A ball screw hangs in a pair of angular contact bearings, drawn tight by a lock nut. The nut cannot reach the bearings, so a piece must pass its force on. 120 a year.

Datum: the top face of the upper bearing, on the screw's axis. The inner ring is 12 mm inside and 17.1 outside. Around it lies a fixed cap, 6 mm high, with a 23 mm mouth; its screw heads rise to 8.2 mm, and a spanner must turn the nut above them. The screw's journal is 12 mm; its M12 x 1 thread starts at 6 mm and ends at 17, where a pulley sits. The nut is 7 mm high.

The piece turns with the screw at up to 1000 rpm. The motor can load the screw with 6400 N at stall. The place is oily and closed.

Height is the size to settle. The nut's spanner must clear the screw heads at 8.2 mm, and the nut's own 7 mm must end below the pulley at 17. That leaves 8.2 to 10, so the spacer is 9 mm long: the spanner clears the heads by 0.8, and the nut ends 1 mm short of the pulley.

It is a plain ring. Outside it is 17 mm, so it bears only on the inner ring and runs 3 mm clear of the fixed cap. The bore is 12.1, an easy slide over journal and thread.

The section is π/4 x (17² − 12.1²) = 112 mm², so 6400 N of stall makes 57 MPa. Mild steel S235 stands that with room for the nut's preload. It is turned and bored from bar and faced to length, as its end faces carry the load, then blackened.

The part in CadQuery (millimetres):

```python
"""Thrust spacer."""

import cadquery as cq

SCREW_JOURNAL = 12
THRUST_SPACER = (17, 9)

outside = THRUST_SPACER[0]
bore = SCREW_JOURNAL + 0.1
length = THRUST_SPACER[1]

result = cq.Workplane("XY").circle(outside / 2).circle(bore / 2).extrude(length)
```
